A white cover is needed for the upper arm of a figure-shaped robot, 200 a year. A steel tube of 25 mm runs up through it; from 50 mm above the elbow's centre downward, the tube turns forward on a centreline radius of 50 mm into a forearm cover 56 mm across, which meets this one at 45 degrees. At the top it enters a 50 mm hole in a sleeve whose underside is 148 mm above the elbow. A clamp block's flat underside sits at 161 mm. The tube carries the load; the cover only takes knocks and wiping, and it slides on from the tube's upper end.

The cover carries nothing, so room for the tube decides it. The tube cuts the inside of the elbow's corner. With a 28 mm outer radius and a 3 mm wall, its surface still clears the shell's inner corner by 2.1 mm; a wall 3 mm thicker would touch.

I mould it rotationally in PA6 as a closed shape with a ball at the elbow, then mill the ball off at 45 degrees to meet the forearm. Paint follows.

Above 111 mm the arm narrows to a spigot 47.6 mm across, 1.2 mm clear of the sleeve's hole all round, which hides the scatter between arm and body. Its top is at 159 mm: 11 mm inside the sleeve, so no gap shows, and 2 mm under the clamp block. A 26 mm hole there passes the tube with 0.5 mm all round.

CAD program (CadQuery, mm):

```python
"""Upper arm."""

import math

import cadquery as cq

ARM_R = 28
ARM_WALL = 3
ARM_TOP = 159
ARM_SOCKET_D = 50
ARM_PLAY = 1.2
TUBE_D = 25
# upper arm and forearm meet at the elbow; the forearm points to -y
MITRE = cq.Plane(origin=(0, 0, 0), xDir=(1, 0, 0), normal=(0, 1, 1))


def upper_arm_body(wall=0):
    """About the elbow's centre: a ball, a plain round arm and a spigot that enters the sleeve."""
    r, spigot, top = ARM_R - wall, ARM_SOCKET_D / 2 - ARM_PLAY - wall, ARM_TOP - wall
    radius = 6 - wall
    return (
        cq.Workplane("XZ")
        .moveTo(0, -r)
        .threePointArc((r * math.sqrt(0.5), -r * math.sqrt(0.5)), (r, 0))
        .lineTo(r, ARM_TOP - 48)
        .spline([(spigot, ARM_TOP - 11)], tangents=[(0, 1), (0, 1)], includeCurrent=True)
        .lineTo(spigot, top - radius)
        .tangentArcPoint((spigot - radius, top), relative=False)
        .lineTo(0, top)
        .close()
        .revolve(360, (0, 0, 0), (0, 1, 0))
    )


outer, room = upper_arm_body(), upper_arm_body(ARM_WALL)
above_mitre = cq.Workplane(MITRE).rect(400, 400).extrude(200)

result = (
    outer.cut(room)
    .intersect(above_mitre)
    .faces(">Z")
    .workplane(origin=(0, 0, ARM_TOP))
    .hole(TUBE_D + 1, 8)
)
```
